When the user turns a K32 key, this ring passes the torque on to a drill chuck's nut. The key has a 10-tooth, 20 degree pinion, sits radially with its axis 47.4 mm ahead of the spindle seat, and gets up to 12 N m; the nut needs 25. From the same seat, the split nut lies between 25.6 and 33.4, is 37.07 mm in diameter and must be held closed. The ring runs on a 32.9 mm nose and clears a fixed flange that ends at 25.5. Jaws reach 16.7 mm from the axis at height 33.4 when fully open, and lean inward ahead of it. A thin hand sleeve with a 41.00 mm bore is carried on the outside, from the rear up to 33.6. Chips and oil reach the teeth. Yearly need: 8,000.

To get 25 N m from 12, I need a ratio above 2 with something left for friction. Twenty-five teeth against 10 give 2.5, or 30 N m before losses. The tooth gaps follow a root cone with its apex on the key's axis, and they are open toward the nose, so a cutter runs straight through.

The teeth and both seats wear or carry press fits, so the ring is C45, turned from hollow bar, milled, hardened and then ground. The 37 mm bore grips the nut 0.07 mm tight and clamps its halves. Outside, a 41.04 mm seat takes the sleeve up to a shoulder. That leaves a 2 mm skirt between the two fits. Both seats have a 15 degree lead-in and an undercut where the grinding wheel runs out.

The 33 mm bore runs on the nose with 0.1 mm of play. It flares by 0.5 mm in radius at the nut, since the open jaws reach 0.2 mm beyond it there.

The part in CadQuery (millimetres):

```python
"""Gear ring."""

from math import radians, tan
import cadquery as cq

SLEEVE_PRESS = 0.04  # gear ring in sleeve; the nut swells the ring's skirt by 0.05 more
END_PLAY = 0.2  # nut in its groove
CORNER = 0.5  # radius of the inside corners of body and gear ring
LEAD_IN = 0.8  # length of the 15 degree chamfers of the press fits
BODY_L = 61.6
GEAR_BORE = 33
GROOVE_Z = 25.5
GROOVE_W = 8
SLEEVE_BORE = 41
KEY_Z = BODY_L - 14.2
SLANT = 15
TAPER = tan(radians(SLANT))
NUT_D = 37
NUT_Z1 = GROOVE_Z + GROOVE_W - END_PLAY / 2
GEAR_D, GEAR_TEETH = 44, 25
ROOT_ANGLE = 26.5  # the root cone has its apex on the key's axis
FACE_ANGLE = 22
TIP_D, TOOTH_TIP_Z, BAND_Z = 43.2, 40, 38.2
TIP_ROUND = 1.5
GAP_FLANK = [(0.75, 0), (1.3, 1.5), (2.1, 3.3)]  # half width and height over the root, along a curved flank
SEAM_Z, SEAM_EDGE = 33.6, 0.15
SKIRT_Z = 26
FLARE = 0.5  # of the running bore, as room for the open jaws' shoulders
RELIEF, RELIEF_L = 0.2, 0.8  # undercuts at the ends of the ground seats


def tip_z(r):
    """Height of the gear's face cone at radius r."""
    return TOOTH_TIP_Z + (TIP_D / 2 - r) * tan(radians(FACE_ANGLE))


rim, bore, seat, nut = GEAR_D / 2, GEAR_BORE / 2, (SLEEVE_BORE + SLEEVE_PRESS) / 2, NUT_D / 2
points = [
    (bore, NUT_Z1 + FLARE / TAPER), (bore + FLARE, NUT_Z1),
    (nut + RELIEF, NUT_Z1), (nut + RELIEF, NUT_Z1 - RELIEF_L), (nut, NUT_Z1 - RELIEF_L - RELIEF / TAPER),
    (nut, SKIRT_Z + LEAD_IN), (nut + LEAD_IN * TAPER, SKIRT_Z), (seat - LEAD_IN * TAPER, SKIRT_Z), (seat, SKIRT_Z + LEAD_IN),
    (seat, SEAM_Z - RELIEF_L - RELIEF / TAPER), (seat - RELIEF, SEAM_Z - RELIEF_L), (seat - RELIEF, SEAM_Z),
    (rim - SEAM_EDGE, SEAM_Z), (rim, SEAM_Z + SEAM_EDGE), (rim, BAND_Z),
    (TIP_D / 2, TOOTH_TIP_Z), (bore, tip_z(bore)),
]
section = (
    cq.Sketch()
    .polygon(points + points[:1])
    .vertices(">Y").fillet(TIP_ROUND)
    .reset()
    .vertices(cq.selectors.NearestToPointSelector((nut + RELIEF, NUT_Z1, 0))).fillet(CORNER)
    .reset()
    .vertices(cq.selectors.NearestToPointSelector((seat - RELIEF, SEAM_Z, 0))).fillet(CORNER)
    .reset()
)
ring = cq.Workplane("XZ").placeSketch(section).revolve(360, (0, 0, 0), (0, 1, 0))

# Tooth gaps, each one section along the root cone
left = [(-y, h) for y, h in GAP_FLANK]
gap = (
    cq.Workplane("YZ", origin=(GEAR_D / 3, 0, 0))
    .moveTo(*GAP_FLANK[0])
    .threePointArc(GAP_FLANK[1], GAP_FLANK[2])
    .lineTo(*left[2])
    .threePointArc(left[1], left[0])
    .close()
    .extrude(GEAR_D / 3)
    .edges("|X").edges("<Z").fillet(CORNER)
    .rotate((0, 0, 0), (0, 1, 0), ROOT_ANGLE)
    .translate((0, 0, KEY_Z))
)
for i in range(GEAR_TEETH):
    ring = ring.cut(gap.rotate((0, 0, 0), (0, 0, 1), i * 360 / GEAR_TEETH))

result = ring
```
